- One of four posts that carry an overhead travelling hoist in a damp wine cellar. Six a year.
- Datum: the post's axis at floor level, seen from the front.
- It stands on a foot plate whose top is at 20 mm and ends under a cap plate at 2,768. The beam above is 160 wide.
- Load: up to 10 kN down, and 750 N fore and aft at the top when the travelling hoist brakes hard. The top should sway by no more than 2 mm.
- Front face, 80 ahead of the axis: a safety sensor stick on M6 screws, 63 to the left, at heights 217 and 2,743. One spare M6 place 65 to the right at 1,585.
- Rear face, 80 behind: a guard sheet on six M6 screws, 45 to the right, at 200, 600, 1,000, 1,420, 1,800 and 2,200.
- Right face, 80 from the axis: a hand control on one M6 screw, 55 forward, at 1,600.

Sway decides the section. As a free cantilever 2,748 mm long, a 160 x 160 x 6 square tube moves 1.7 mm under 750 N. A 100 x 100 x 5 tube would move 9 mm and miss the limit. Strength is no issue: 10 kN on about 3,600 mm² is under 3 N/mm², and the bending adds about 12.

The post is a stock length of S235 hollow section, sawn square at both ends so that it seats on foot plate and cap for welding, then painted against the damp. At six a year a welded box would only add seams.

All its fixings are M6 threads tapped straight into the wall. Six millimetres give six full turns, enough for a sensor, a hand control and a guard sheet, so no nuts have to be reached inside a closed tube. The outer holes at 63 and 65 from the axis still lie on the flat of the face, which ends at 68 where the corner radius begins.

The model, in OpenSCAD:

```openscad
// Front left post.

$fn = 96;
eps = 0.01;

X = [1, 0, 0];
Y = [0, 1, 0];
POST = 160;
WALL = 6;
LEFT_X = -1045;
FRONT_Y = -960;
FOOT_T = 20;
CAP_T = 12;
PAD_T = 20;
BEAM_Z = 2800;
POST_TOP = BEAM_Z - PAD_T - CAP_T;
POST_SCREWS = [[-980, 1585], [-1000, 2555]];  // in spare holes of the two left posts
WING_SCREW_X = -1000;
WING_SCREW_Z = [200, 600, 1000, 1420, 1800, 2200];
CURTAIN_Z = [205, 2755];
CURTAIN_X = [-1108, 1205];
CURTAIN_SCREW_Z = [CURTAIN_Z[0] + 12, CURTAIN_Z[1] - 12];
GRIP_Y = -1015;
GRIP_Z = 1600;

// Cutters for holes that start at the points and run along into.
module drill(points, into, d, depth) {
    for (p = points)
        translate(p)
            rotate([0, acos(into[2]), atan2(into[1], into[0])])
                translate([0, 0, -eps])
                    cylinder(d = d, h = depth + 2 * eps);
}

module rounded_rectangle(w, h, radius) {
    offset(r = radius)
        square([w - 2 * radius, h - 2 * radius], center = true);
}

// The section of a rectangular tube; cold-formed corners have a radius of two walls.
module hollow(w, h, wall) {
    difference() {
        rounded_rectangle(w, h, 2 * wall);
        rounded_rectangle(w - 2 * wall, h - 2 * wall, wall);
    }
}

module front_left_post() {
    difference() {
        translate([0, 0, FOOT_T])
            linear_extrude(height = POST_TOP - FOOT_T)
                hollow(POST, POST, WALL);

        drill([for (z = CURTAIN_SCREW_Z) [CURTAIN_X[0] - LEFT_X, -POST / 2, z]], Y, 6, WALL);
        drill([for (z = WING_SCREW_Z) [WING_SCREW_X - LEFT_X, POST / 2, z]], -Y, 6, WALL);
        drill([[POST / 2, GRIP_Y - FRONT_Y, GRIP_Z]], -X, 6, WALL);
        drill([[POST_SCREWS[0][0] - LEFT_X, -POST / 2, POST_SCREWS[0][1]]], Y, 6, WALL);
    }
}

front_left_post();
```
